- Two of these, one turned by 180°, close the inside of the scanner slot that runs round a mobile robot, and hang a 3 kg sheet ledge from the stays above.
- Datum: robot's middle, on the ledge's top face.
- Ledge: its inner edge lies at x = ±256, y = ±361, and on the line x − y = 518 at the scanner's corner.
- Deck underside: 43 up. It must not rest on the wall.
- Stays: x = ±135, 25 wide, 3 thick, ending at y = ±367.5, their tops level with the deck's underside.
- Scanner axes: (276, −383) and (−276, 383). Each must see 270°, all but the quarter toward the robot's middle.
- Indoors; 400 a year.

The scanner's view sets the plan. Its limits run along the robot's side and end, so the wall must stay inside both lines. With outer faces at x = ±264 and y = ±369 it clears the scanner's axis by 12 and 14 mm, and still stands on the ledge.

At the scanner's corner the wall cuts across at 45°, about 92 mm from the axis, which leaves room for the scanner's body. The corner without a scanner is rolled to a 35 mm radius.

The load is only the ledge, so 1.5 mm DC01 is enough, and it takes the tight 45° bend with a 1.5 mm inner radius. The blank is a plain strip, laser-cut and bent twice. It is 42 mm high, which keeps it 1 mm below the deck while overlapping the ends of the stays for welding.

One shape serves both halves. Where they meet, one end comes in at 45°, so the gap narrows from 1.2 mm at the outer faces to 0.1 mm at the inner ones. If bending leaves the ends touching, file the inner edge of the 45° leg's end before welding.

CAD program (OpenSCAD, mm):

```openscad
// Slot wall.

$fn = 96;

OVER_L = 890;
OVER_W = 712;
BUMPER_PROUD = 14;
BLOCK_PROUD = 30;
HALF_L = OVER_L / 2 - BUMPER_PROUD;
HALF_W = OVER_W / 2 - BLOCK_PROUD;
SKIRT_Z = [28, 212];
// inner wall of the scanner slot
SLOT_INSET = 62;
SLOT_CORNER = 35;
SLOT_CUT = 104;
SLOT_WALL = 1.5;
DECK_Z = 255;

// Direction of the path's leg i, in degrees.
function heading(path, i) =
    let (way = path[i + 1] - path[i]) atan2(way.y, way.x);

// Unit vector to the left of a heading.
function left(angle) = [-sin(angle), cos(angle)];

// One face of the bent sheet, inset to the left of the path, with its corners rounded.
function bent_face(path, radii, inset) =
    let (last = len(path) - 1)
    [
        path[0] + inset * left(heading(path, 0)),
        for (i = [1 : last - 1])
            let (
                a = heading(path, i - 1),
                b = heading(path, i),
                r = radii[i - 1],
                mitre = (left(a) + left(b)) / (1 + left(a) * left(b)),
                centre = path[i] + r * mitre,
                steps = ceil($fn * (b - a) / 360)
            )
            for (k = [0 : steps])
                centre - (r - inset) * left(a + (b - a) * k / steps),
        path[last] + inset * left(heading(path, last - 1))
    ];

// The plan of bent sheet. path is its outer face, with the metal to the left;
// radii are the outer ones of its corners, which all turn left.
module bent_strip(path, radii, thickness) {
    outer = bent_face(path, radii, 0);
    inner = bent_face(path, radii, thickness);
    polygon(concat(outer, [for (i = [len(inner) - 1 : -1 : 0]) inner[i]]));
}

SLOT_X = HALF_W - SLOT_INSET;
SLOT_Y = HALF_L - SLOT_INSET;
SLOT_PATH = [
    [-SLOT_X, SLOT_Y - SLOT_CUT - 1],
    [-SLOT_X, -SLOT_Y],
    [SLOT_X - SLOT_CUT, -SLOT_Y],
    [SLOT_X, SLOT_CUT - SLOT_Y - 0.2]
];
SLOT_RADII = [SLOT_CORNER, 2 * SLOT_WALL];

linear_extrude(height = DECK_Z - SKIRT_Z[1] - 1)
    bent_strip(SLOT_PATH, SLOT_RADII, SLOT_WALL);
```
